A fine-focus reducer needs a pinion that takes its drive from a wheel on one side of a brass plate and passes it to a wheel on the other. The plate is 8 mm thick with a reamed 5.5 mm hole, in which the pinion turns. Take the plate's inner face as the datum.

On the inner side it drives a bronze wheel of 32 teeth, module 0.6 and profile shift +0.24, at 13.25 mm centres. That wheel's teeth lie from 0.2 to 6.2 mm off the face, and there is 6.6 mm of depth. The reduction is 32 to 11.

On the outer side a brass wheel, 3 mm thick with a 5.0 mm bore, must turn with the pinion and run 0.1 mm clear of the plate.

At worst the bronze wheel carries 3 N m. The inner end can't be reached once installed. Annual need: 3,000.

The pinion sees 3,000 x 11 / 32 = 1,031 N mm, or 312 N at its 3.3 mm pitch radius. On 6 mm of face that bends the teeth at 312 / (6 x 0.6 x 0.4) = 217 MPa, so it is 42CrMo4, turned and hobbed.

Eleven teeth would be undercut at their roots without a profile shift of about +0.36. I use +0.4, which also suits the given centres.

The journal is 5.46 mm, just under the 5.58 mm root diameter, so the hob runs out freely over it. It is 8.2 mm long in an 8 mm plate. The teeth form a shoulder on one side and the pressed wheel on the other, so the pinion is captive with 0.2 mm of end play and needs no clip.

The wheel's spigot is 5.03 mm and 3 mm long, with a tapered lead. It is knurled, because it must pass 1,031 / 2.5 = 412 N at its surface.

The part in CadQuery (millimetres):

```python
"""Output pinion, along z. The plate's inner face is at z = 49.6 (cup_y), and +z points to the outer side. The spigot's knurl is drawn plain."""

from math import acos, cos, degrees, pi, radians, sin, tan
import cadquery as cq

play = 0.04  # running fits, off the shaft
tight = 0.03
backlash = 0.04
wheel_t = 3
gear_gap = 0.1
spigot_d = 5
last_module = 0.6
last_pinion_teeth = 11
last_pinion_shift = 0.4
last_t = 6
lay_d = 5.5
collar_y = 33.2
collar_t = 6.3
wave_gap = 2
brake_t = 1.5
brake_y = collar_y + collar_t + wave_gap
carrier_y = brake_y + brake_t
carrier_t = 8
output_y = carrier_y + 0.4
cup_y = output_y + last_t + 0.2
web_y = cup_y + carrier_t
gears_y = web_y + gear_gap


def turned(*points):
    """A solid of revolution about z from its (diameter, z) corners."""
    profile = cq.Workplane("XZ").polyline([(d / 2, z) for d, z in points]).close()
    return profile.revolve(360, (0, 0), (0, 1))


def polar(r, angle):
    return r * cos(radians(angle)), r * sin(radians(angle))


def gear(teeth, x, module, z):
    """Involute spur outline at height z with profile shift x; a tooth lies on +x."""
    pitch_r, angle = module * teeth / 2, radians(20)
    base_r, root_r, tip_r = pitch_r * cos(angle), pitch_r - module * (1.25 - x), pitch_r + module * (1 + x)
    half = (module * (pi / 2 + 2 * x * tan(angle)) - backlash) / (2 * pitch_r) + tan(angle) - angle
    flank = [(r, degrees(half - tan(acos(base_r / r)) + acos(base_r / r))) for r in (base_r, (base_r + tip_r) / 2, tip_r)]
    foot = flank[0][1]
    pitch = 360 / teeth

    outline = cq.Workplane("XY", origin=(0, 0, z)).moveTo(*polar(root_r, -foot))
    for i in range(teeth):
        a = i * pitch
        rise = [polar(r, a - t) for r, t in flank]
        fall = [polar(r, a + t) for r, t in reversed(flank)]
        outline = (
            outline.lineTo(*rise[0])
            .threePointArc(rise[1], rise[2])
            .lineTo(*fall[0])
            .threePointArc(fall[1], fall[2])
            .lineTo(*polar(root_r, a + foot))
            .threePointArc(polar(root_r, a + pitch / 2), polar(root_r, a + pitch - foot))
        )
    return outline.close()


lay_y = cup_y - gear_gap
lay_stem = [(spigot_d - 0.3, gears_y + wheel_t), (spigot_d + tight, gears_y + wheel_t - 0.3), (spigot_d + tight, gears_y), (lay_d - play, gears_y), (lay_d - play, lay_y)]

result = (
    gear(last_pinion_teeth, last_pinion_shift, last_module, lay_y - last_t)
    .extrude(last_t)
    .union(turned((0, lay_stem[0][1]), *lay_stem, (0, lay_y)))
)
```
